This is the deck of a six-legged motion platform. Customers bolt equipment to it, and electrics stand below. Datum: the deck's centre, with x and y along the fixture grid.

- Carries 300 kg, also off centre, and moves it at up to 1 g.
- Three joint blocks bolt on from below, at 30°, 150° and 270°. Each covers 452 to 647 mm from the centre and 155 mm to either side of its radius.
- Each block has M10 screws, reaching in 12 mm, at (631, ±126) and (477, ±135), measured outward and sideways, and 10 mm dowels at (552, ±110). It passes up to 15 kN.
- An M8 lifting eye with a 13 mm shank goes in over each block, 557 mm out.
- Fixtures use M10 screws 10 to 12 mm deep, on a 100 mm grid out to 370 mm, in bought steel inserts: M14 x 1 outside, 12 mm long, collar 18 x 1.3 mm.
- Nothing may fall through onto the electrics.
- Mass: under 50 kg. 100 a year.

Mass settles the material. At 15 mm thick, this outline weighs 42 kg in 6061 and 121 kg in steel. The outline is a triangle with cut corners, which covers the three blocks and leaves out the corners that carry nothing.

Stress stays well below the 240 MPa at which 6061-T6 yields. Driven upward at 1 g, the 300 kg press with 300 x 2 x 9.81 = 5,886 N. A 600 mm strip spanning 904 mm, less six 18 mm holes, sees 5,886 x 904 / 4 / 18,400 = 72 MPa, and 145 MPa if an off-centre load has only half that width to carry it.

Fatigue is still open. Shaken at 1 g, the off-centre stress swings 72 MPa either side of 72. Smooth 6061-T6 breaks at 310 MPa and endures about 97 MPa either way for 500 million swings, so 72 / 97 + 72 / 310 = 97% is used up, and the edge of a hole about doubles the stress. The strip leaves out the plate beside it, so the first deck must be measured: with 300 kg off centre at 1 g, a strain gauge between the holes may show 72 MPa at most. Above that the deck must be thicker; 17 mm takes off a fifth and weighs 47 kg.

The thickness follows from the inserts. Their holes go 13.5 mm deep and leave a closed floor of 1.5 mm, so nothing drops through the grid. A shallow 18.1 mm seat lets each collar sit just below the surface.

Block threads, dowel holes and lifting threads do go through, but all lie over the blocks, which close them together with their screws. Even a block screw that took half of the 15 kN would load its 12 mm of thread with only 7,500 / (π x 10 x 12 / 2) = 40 MPa.

The plate is milled to outline, drilled and tapped, with every hole made from above in one setting. Only the insert holes are end-milled flat and thread-milled: at full depth, the 3.9 mm point of a 13 mm drill would pierce the 1.5 mm floor, and a tap would have too little room for its lead.

The part in CadQuery (millimetres):

```python
"""Top plate."""

import math
import cadquery as cq

TOP_R, TOP_EDGE, TOP_T = 685, 290, 15
UPPER_R = 647
CORNERS = (90, 210, 330)  # degrees; the deck's cut corners and its blocks lie 60 further on
PAYLOAD_PITCH, PAYLOAD_R, PAYLOAD_THREAD, PAYLOAD_DRILL = 100, 370, 12, 13.5  # a grid of blind holes for M10 bolts that reach 10 to 12 in
INSERT_D = 14
INSERT_PITCH = 1
COLLAR_D = 18
COLLAR_SINK = 1.5
COLLAR_PLAY = 0.1
HOIST_X, HOIST_THREAD = 90, 8  # a through hole over each upper block takes a DIN 580 eye, whose shank is 13 long
BLOCK_BOLTS = [(x, s * y) for x, y in ((16, 126), (170, 135)) for s in (1, -1)]
BLOCK_DOWELS = [(95, 110), (95, -110)]
DOWEL_D = 10


def at(turn, x, y):
    a = math.radians(turn)
    return (x * math.cos(a) - y * math.sin(a), x * math.sin(a) + y * math.cos(a))


def plate_outline(reach, edge, turn):
    """A triangle with cut corners."""
    return [at(c + turn, reach, s * edge / 2) for c in CORNERS for s in (-1, 1)]


def on_plate(turns, points):
    return [at(turn, UPPER_R - x, y) for turn in turns for x, y in points]


PAYLOAD_HOLES = [(i * PAYLOAD_PITCH, j * PAYLOAD_PITCH) for i in range(-3, 4) for j in range(-3, 4) if math.hypot(i, j) * PAYLOAD_PITCH < PAYLOAD_R]
UPPER = [c + 60 for c in CORNERS]
TOP_TAPS = {10: on_plate(UPPER, BLOCK_BOLTS), HOIST_THREAD: on_plate(UPPER, [(HOIST_X, 0)])}

plate = cq.Workplane("XY").polyline(plate_outline(TOP_R, TOP_EDGE, 60)).close()
for size, points in TOP_TAPS.items():
    plate = plate.pushPoints(points).circle(size / 2)
plate = plate.pushPoints(on_plate(UPPER, BLOCK_DOWELS)).circle(DOWEL_D / 2).extrude(TOP_T)

result = (
    plate.faces(">Z")
    .workplane(origin=(0, 0, TOP_T))
    .pushPoints(PAYLOAD_HOLES)
    .hole(COLLAR_D + COLLAR_PLAY, COLLAR_SINK)
    .pushPoints(PAYLOAD_HOLES)
    .hole(INSERT_D, PAYLOAD_THREAD)
    .pushPoints(PAYLOAD_HOLES)
    .hole(INSERT_D - INSERT_PITCH, PAYLOAD_DRILL)
)
```
